When a sweeping robot has stopped, someone draws it aside by a bar that slides out of its front by 150 mm. We need the grip on the bar's end.

Datum is the bar's axis. The bar is 40 mm wide and 20 mm high. Its end has two M5 threads, 10 mm to each side of the axis. Fingers hook behind the grip on both sides of the bar and pull with up to 200 N in all.

Pushed in, the grip rests in a recess of the round front, whose radius is 355 mm. The recess is 216 mm wide at 14 mm above the axis, and 180 mm wide at 12 mm below it. The grip is in plain view and gets knocked. 400 a year.

A bent plate is enough, since the bar itself carries the pull. The middle is flat for 60 mm, so it seats fully on the 40 mm bar. It has two 5.5 mm holes for the M5 screws. On each side a wing turns back by 10°, close to the slope of the round front there.

The plate is 26 mm high. It is about 168 mm wide at the top and 124 mm at the bottom, a taper that follows the recess and leaves more than 20 mm at each side for fingers.

The pull draws the wings away from the bar's end, so the screws hold the plate, not the bar's edge. With 100 N on a wing, 30 mm out from the bar's edge and so 40 mm from the screw, the bending moment is 4 N m. Beside the hole a section of 20.5 × 4 mm then sees 73 MPa. Stainless 304 yields at about 210 MPa, so 4 mm will not bend in use. It is laser cut, bent, tumbled to break the edges by 0.3 mm, and powder coated.

CAD program (FreeCAD, mm):

```python
"""Grip plate, drawn where it sits on the robot: the bar's axis runs along y at x = 0, z = 208, and the bar's end lies at y = -349. The front is -y, and z is up."""

import FreeCAD as App
import Part
from FreeCAD import Vector

SIDES = (-1, 1)

X = Vector(1, 0, 0)
Y = Vector(0, 1, 0)
Z = Vector(0, 0, 1)
PLATE = 4
RAIL_Z = 208
RAIL_FRONT = -349
RAIL_PORT = 10
GRIP_W, GRIP_FOOT, GRIP_FLAT, GRIP_Z, GRIP_TURN = 168, 124, 60, (196, 222), 10
CLEARANCE = {3: 3.4, 4: 4.5, 5: 5.5, 6: 6.6, 8: 8.4}

GRIP_SCREWS = [Vector(side * RAIL_PORT, RAIL_FRONT - PLATE, RAIL_Z) for side in SIDES]


def bend_radius(t):
    return t if t < 3 else 1.5 * t


def prism(points, way):
    """A straight-edged outline, extruded along way."""
    return Part.Face(Part.makePolygon(points + points[:1])).extrude(way)


def round_corner(shape, x, radius):
    """Rounds the edge through the sheet whose middle lies at x."""
    return shape.makeFillet(radius, [e for e in shape.Edges if abs(e.CenterOfMass.x - x) < 1e-3])


def pierce(shape, places, d, reach=6):
    for place in places:
        shape = shape.cut(Part.makeCylinder(d / 2, 2 * reach, place - Y * reach, Y))
    return shape


low, high = GRIP_Z
flat = Part.makeBox(GRIP_FLAT, PLATE, high - low, Vector(-GRIP_FLAT / 2, RAIL_FRONT - PLATE, low))

# The bend starts at the flat's end and turns towards +y
hinge = Vector(GRIP_FLAT / 2, RAIL_FRONT + bend_radius(PLATE), 0)
section = Part.Face(Part.makePolygon([
    Vector(GRIP_FLAT / 2, RAIL_FRONT, low),
    Vector(GRIP_FLAT / 2, RAIL_FRONT, high),
    Vector(GRIP_FLAT / 2, RAIL_FRONT - PLATE, high),
    Vector(GRIP_FLAT / 2, RAIL_FRONT - PLATE, low),
    Vector(GRIP_FLAT / 2, RAIL_FRONT, low),
]))
bend = section.revolve(hinge, Z, GRIP_TURN)

# The wing is drawn flat, then turned about the hinge to the end of the bend
wing = prism([
    Vector(GRIP_FLAT / 2, RAIL_FRONT, low),
    Vector(GRIP_FOOT / 2, RAIL_FRONT, low),
    Vector(GRIP_W / 2, RAIL_FRONT, high),
    Vector(GRIP_FLAT / 2, RAIL_FRONT, high),
], Y * -PLATE)
wing = round_corner(wing, GRIP_FOOT / 2, 6)
wing = round_corner(wing, GRIP_W / 2, 2)

origin = Vector(0, 0, 0)
sides = [
    bend,
    wing.rotated(hinge, Z, GRIP_TURN),
    bend.mirror(origin, X),
    wing.mirror(origin, X).rotated(Vector(-hinge.x, hinge.y, 0), Z, -GRIP_TURN),
]
grip = flat.multiFuse(sides).removeSplitter()
grip = pierce(grip, GRIP_SCREWS, CLEARANCE[5])

result = grip
Part.show(result)
```
